We need the spring catch that holds a plug-in power supply in its bay. Measure x inward from the case's left face, y back from the front plane, heights from the catch's middle.

The case wall is 0.8 thick, with 2.5 mm rivets at y 41 and 48 and windows for the catch at y 9.4 to 19, from 6.3 to 11.5 above and below the middle. The bay's slot runs from y 9.5 to 19.5 and is 25 high; the gap between case and bay is up to 0.5. A thumb piece will sit round your front end, centred at x 7.4, y -15, and moves inward. The inlet's flange starts at x 7.6 and stands out to y -3. The front panel's edge at x 5.6, y 0 to 1, is the end stop.

It must click in by itself, hold a 120 N pull, and come flush with at most 10 N of thumb force. No rattle. 300,000 a year, warm dry air.

One strip can be spring, catch and lever at once. I use 0.6 mm stainless 301, hard rolled, from a progressive die, with bend radii of 2.4 mm so the hard strip doesn't crack.

The leaf is 20 mm wide at the rivets and narrows to 13 at the catch. Bending from the first rivet, it brings the catch flush at about 7 N and 6 mm at the thumb. At the panel's stop, near 8 N, stress through the rivet hole is about 430 MPa, well within this strip.

Two ears are bent out at 45 degrees from the neck's edges and stand about 2 mm proud, so about 1.5 mm engages at worst. Their rear edges are ramps that lead in. The front edges are square right down to the leaf, so the bay wall can't wedge under them.

In front of the panel the leaf jogs to x 7.4, at y -5, ahead of the inlet's flange. A 0.3 mm pip bears on the case wall and preloads the leaf against rattle. A 2.6 mm hole keys the thumb piece.

The part in FreeCAD (millimetres):

```python
"""Latch leaf."""

from math import cos, radians, sin, tan

import FreeCAD as App
import Part
from FreeCAD import Vector

COVER_T = 0.8
LEAF_T = 0.6
LEAF_R = 2.4
LEAF_W = 20
NECK_W = 13
LEAF_END = 51.5
LEAF_X = COVER_T + LEAF_T / 2
JOG_Y, LEAF_TIP, LEAF_ROOT = -5, -19, 37  # the jog swings past the inlet's flange as the leaf bends
CATCH_ROOT, CATCH_TIP, CATCH_OUT, CATCH_ANGLE = 18, 10, 2.2, 45  # two ears, bent out from the edges of the neck
PIP_Y, PIP_D, PIP_H = 3, 2, 0.3  # presses on the wall, so that the leaf is under load at rest
RIVETS = (41, 48)
RIVET_HOLE = 2.6
TAB_X = 7.4
TAB_Y = -7
TAB_L = 15.5


def profile(points, bends):
    """A face through the points. bends maps the index of an arc's first point to the arc's middle."""
    edges = []
    for i, start in enumerate(points):
        end = points[(i + 1) % len(points)]
        if i in bends:
            middle = bends[i]
            r = (start - middle).Length
            halfway = middle + (start + end - middle * 2).normalize() * r
            edges.append(Part.Arc(start, halfway, end).toShape())
        else:
            edges.append(Part.makeLine(start, end))
    return Part.Face(Part.Wire(edges))


def edges_along_x(shape):
    return [e for e in shape.Edges if e.BoundBox.XLength > TAB_X]


def span(u0, u1, v0, v1, r):
    """A rounded plate between two pairs of coordinates, deep enough to cover the bent leaf."""
    plate = Part.makeBox(2 * TAB_X, u1 - u0, v1 - v0, Vector(0, u0, v0))
    return plate.makeFillet(r, edges_along_x(plate))


def make_catch():
    """One ear of the leaf. Its square front edge runs right down to the leaf and holds; its ramp leads into the bay."""
    angle, mid_r = radians(CATCH_ANGLE), LEAF_R + LEAF_T / 2
    bent = mid_r * tan(angle / 2)
    corner, length = NECK_W / 2 + bent, (LEAF_X + CATCH_OUT) / sin(angle) - LEAF_T / 2 / tan(angle)
    normal = Vector(cos(angle), 0, sin(angle))

    def on_slope(y, v):
        return Vector(LEAF_X - v * sin(angle), y, corner + v * cos(angle))

    tip = on_slope(CATCH_TIP, length)
    bend_x, bend_z = LEAF_X - mid_r, NECK_W / 2
    bend = Vector(bend_x, CATCH_TIP, bend_z)  # the middle of the bend
    outer_r = LEAF_R + LEAF_T
    ear = profile(
        [
            Vector(COVER_T + LEAF_T, CATCH_TIP, 0),
            Vector(COVER_T + LEAF_T, CATCH_TIP, bend_z),
            bend + normal * outer_r,
            tip + normal * (LEAF_T / 2),
            tip - normal * (LEAF_T / 2),
            bend + normal * LEAF_R,
            Vector(COVER_T, CATCH_TIP, bend_z),
            Vector(COVER_T, CATCH_TIP, 0),
        ],
        {1: bend, 5: bend},
    ).extrude(Vector(0, CATCH_ROOT - CATCH_TIP, 0))
    triangle = [
        on_slope(CATCH_TIP + 1.2, length),
        on_slope(CATCH_ROOT, bent + 0.1),
        on_slope(CATCH_ROOT, length),
    ]
    ramp = Part.Face(Part.makePolygon(triangle + triangle[:1]))
    ramp.translate(normal * -LEAF_T)
    return ear.cut(ramp.extrude(normal * (2 * LEAF_T)))


def leaf_form():
    """The leaf as cut and bent, without its pip. Its origin lies at the height of its middle."""
    shoulder = CATCH_ROOT + 2.5
    t, mid_r = LEAF_T / 2, LEAF_R + LEAF_T / 2
    x0, y0 = LEAF_X + mid_r, JOG_Y + mid_r  # the middles of the two bends
    x1, y1 = TAB_X - mid_r, JOG_Y - mid_r
    z = -LEAF_W / 2
    bend0, bend1 = Vector(x0, y0, z), Vector(x1, y1, z)
    sheet = profile(
        [
            Vector(LEAF_X - t, LEAF_END, z),
            Vector(LEAF_X - t, y0, z),
            Vector(x0, JOG_Y - t, z),
            Vector(x1, JOG_Y - t, z),
            Vector(TAB_X - t, y1, z),
            Vector(TAB_X - t, LEAF_TIP, z),
            Vector(TAB_X + t, LEAF_TIP, z),
            Vector(TAB_X + t, y1, z),
            Vector(x1, JOG_Y + t, z),
            Vector(x0, JOG_Y + t, z),
            Vector(LEAF_X + t, y0, z),
            Vector(LEAF_X + t, LEAF_END, z),
        ],
        {1: bend0, 3: bend1, 7: bend1, 9: bend0},
    ).extrude(Vector(0, 0, LEAF_W))
    outline = (
        span(LEAF_TIP, LEAF_ROOT, -NECK_W / 2, NECK_W / 2, 2)
        .fuse(span(shoulder, LEAF_END, -LEAF_W / 2, LEAF_W / 2, 2))
        .removeSplitter()
    )
    inner_corners = [
        e
        for e in edges_along_x(outline)
        if abs(e.CenterOfMass.y - shoulder) < 0.01 and abs(abs(e.CenterOfMass.z) - NECK_W / 2) < 0.01
    ]
    outline = outline.makeFillet(1, inner_corners)
    holes = [  # rivet holes, and a key for the tab
        Part.makeCylinder(RIVET_HOLE / 2, 2 * TAB_X, Vector(0, y, 0), Vector(1, 0, 0))
        for y in (*RIVETS, TAB_Y - TAB_L / 2)
    ]
    catch = make_catch()
    leaf = sheet.common(outline).cut(Part.makeCompound(holes))
    return leaf.fuse(catch).fuse(catch.mirror(Vector(0, 0, 0), Vector(0, 0, 1))).removeSplitter()


pip = Part.makeCone(
    PIP_D / 2 + PIP_H, PIP_D / 2, PIP_H, Vector(COVER_T, PIP_Y, 0), Vector(-1, 0, 0)
)

result = leaf_form().fuse(pip).cut(pip.translated(Vector(LEAF_T, 0, 0))).removeSplitter()
Part.show(result)
```
